A robot's drive wheel rides on a sprung slide. This part ends the upward stroke softly, so that the metal never meets.

- The slide runs on a vertical 12 mm ground shaft.
- At mid travel its flat top, 42 mm across, is 40.5 mm below a fixed plate.
- Contact after 10 mm of upward travel.
- A coil spring of 24 mm inside diameter surrounds the same shaft, over the full gap.
- The part must stay up against the plate by itself, also when the spring is out.
- Load: a quarter of a 55 kg robot, doubled for a drop off a sill, so 270 N.
- Dry indoor air with dust.
- 400 a year.

The room is a narrow ring between a 12 mm shaft and a 24 mm coil, so I use a plain sleeve, cut from extruded natural rubber tube. Its length follows from the stroke: 40.5 - 10 = 30.5 mm.

The bore is 11.5 mm, half a millimetre under the shaft. Stretched on, the sleeve grips and stays against the plate without glue or a clip. The outside is 22.5 mm, which grows to about 22.8 mm when fitted and leaves 0.6 mm to the coil all round. Under a hard blow the rubber may bulge and rub on the spring, which I accept for a rare event.

The section is 294 mm², so 270 N presses it with 0.9 MPa, which natural rubber bears well.

The model, in build123d:

```python
"""Bump stop."""

from build123d import *

BELT_FOOT = 190
SKIRT_WALL = 3
PLATE_T = 6
DECK_TOP = BELT_FOOT - SKIRT_WALL
DECK_FOOT = DECK_TOP - PLATE_T
WHEEL_D = 170
TRAVEL = 10
AXLE_FLATS = 14
AXLE_HEIGHT = WHEEL_D / 2
CARRIER_H = 56
CLAMP_GRIP = 0.5
BUSH_T = 6
STOP_D, STOP_BORE = 22.5, 11.5  # rubber tube, stretched onto the guide posts
CARRIER_FOOT = AXLE_HEIGHT - AXLE_FLATS / 2 + CLAMP_GRIP
CARRIER_TOP = CARRIER_FOOT + CARRIER_H
SPRING_FOOT = CARRIER_TOP + BUSH_T
BUMP_LONG = DECK_FOOT - SPRING_FOOT - TRAVEL
outside = STOP_D
bore = STOP_BORE
long = BUMP_LONG

with BuildPart() as piece:
    with BuildSketch():
        Circle(outside / 2)
        Circle(bore / 2, mode=Mode.SUBTRACT)
    extrude(amount=long)

result = piece.part
```
